- Job: joins two aluminium channels, stacked open side to open side, into one closed spine of a small rover.
- Datum: the seam between the channels, at the middle of the joint. The part lies flat against the inside of the 2.3 mm side walls and bridges the seam.
- Each wall has two 3.6 mm holes, 5.58 mm from the seam and 13.47 mm either side of the middle.
- A 12.7 mm hole in each wall, centred 19.05 mm from the seam, must stay open for cables.
- M3 screws come from outside and reach 3.7 mm past the wall's inner face. Once the spine is closed, no tool gets inside.
- Load: about 40 N along the seam, with the whole rover's weight on the middle of one spine.
- Dusty, with dripping water.
- Eight a year.

With no access from inside, the part has to be its own nut. I make it a flat plate with four tapped M3 holes at ±13.47 and ±5.58 mm.

The screws reach 3.7 mm past the wall, so a 4 mm plate uses all of that thread and the tips stay inside it. The load of 40 N is shared by two screws on each side of the seam, 20 N each, which is little for M3 in 6061-T6.

The height is set by the cable holes. Their edges lie 19.05 − 6.35 = 12.7 mm from the seam. A plate 20 mm high reaches 10 mm each way and leaves them open. At 36 mm long it keeps about 3 mm of metal outside every thread.

The outline is laser-cut with 2 mm corners, and the holes are then drilled and tapped. Both ways round are alike, so it can't be fitted wrongly.

CAD program (CadQuery, mm):

```python
"""Connector."""

from math import sqrt
import cadquery as cq

M3 = 3
CHANNEL = 38.1
PITCH = 19.05
WIDE_XY = PITCH / sqrt(2)
CONNECTOR_L = 36
CONNECTOR_H = 20
CONNECTOR_T = 4
SEAM_TO_HOLE = CHANNEL / 2 - WIDE_XY


def corners(x, y):
    return [(-x, -y), (x, -y), (x, y), (-x, y)]


CONNECTOR_HOLES = corners(WIDE_XY, SEAM_TO_HOLE)


def make_connector():
    return (
        cq.Workplane("XY")
        .rect(CONNECTOR_L, CONNECTOR_H)
        .extrude(CONNECTOR_T)
        .edges("|Z")
        .fillet(2)
        .pushPoints(CONNECTOR_HOLES)
        .circle(M3 / 2)
        .cutThruAll()
    )


result = make_connector()
```
